Three of these on a robot's aluminium lower arm limit the travel of its shoulder and elbow. Each sits in a round seat 28 mm across and 4 mm deep, with an M10 thread at its centre. Heights are from the arm's face. Two of them meet polyurethane blocks that span 4 to 32 mm; the third meets the wall of a 34 mm round notch that is open from 3 mm and has its floor at 23 mm. The notch's floor passes over the part, so nothing may reach it. The shoulder drive's peak of 1,500 N m acts at 112 mm radius, which puts 13.4 kN sideways on a peg. That makes 1,200 a year.

A side load of 13.4 kN wants a short, thick peg, so I fill the 28 mm seat, less 0.12 mm for an easy fit. The peg is 25 mm long: 4 mm in the seat and 21 mm proud, which overlaps the blocks by 17 mm and leaves 2 mm to the notch's floor.

It is turned from C45 bar and blackened. One M10 screw runs through an 11 mm hole, and its head sits in a 17 mm counterbore, 11 mm deep, so the 10 mm head stays below the end. That leaves 14 mm of steel under the head.

The load's centre is about 16.5 mm above the seat's floor, so it tips the peg with 221 N m. At 27 kN preload the screw resists with 27 × 14 = 378 N m about the peg's edge, and the seat's wall takes the push sideways. Being round, the peg needs no set direction.

CAD program (FreeCAD, mm):

```python
"""Stop peg. z = 0 is its end on the seat's floor, 4 mm below the arm's face; +z points out of the arm."""

import FreeCAD as App
import Part
from FreeCAD import Vector

CLEARANCE = {3: 3.4, 4: 4.5, 5: 5.5, 6: 6.6, 8: 9, 10: 11}
LEAD = 0.5  # lead-in chamfer of seats and spigots
WIDE_PLAY = 0.12


def turned(profile):
    """Revolves a profile of (radius, z) about the z axis."""
    points = [Vector(r, 0, z) for r, z in profile]
    face = Part.Face(Part.makePolygon(points + points[:1]))
    return face.revolve(Vector(0, 0, 0), Vector(0, 0, 1), 360)


PEG = (28, 25)
GRIP = 14  # from the seat's floor to the screw's head

height = PEG[1]
outer = (PEG[0] - WIDE_PLAY) / 2
bore = CLEARANCE[10] / 2
sink = 17 / 2

result = turned([
    # outside
    (outer - LEAD, 0),
    (outer, LEAD),
    (outer, height - LEAD),
    (outer - LEAD, height),
    # inside
    (sink + LEAD, height),
    (sink, height - LEAD),
    (sink, GRIP),
    (bore + LEAD, GRIP),
    (bore, GRIP - LEAD),
    (bore, LEAD),
    (bore + LEAD, 0),
])
Part.show(result)
```
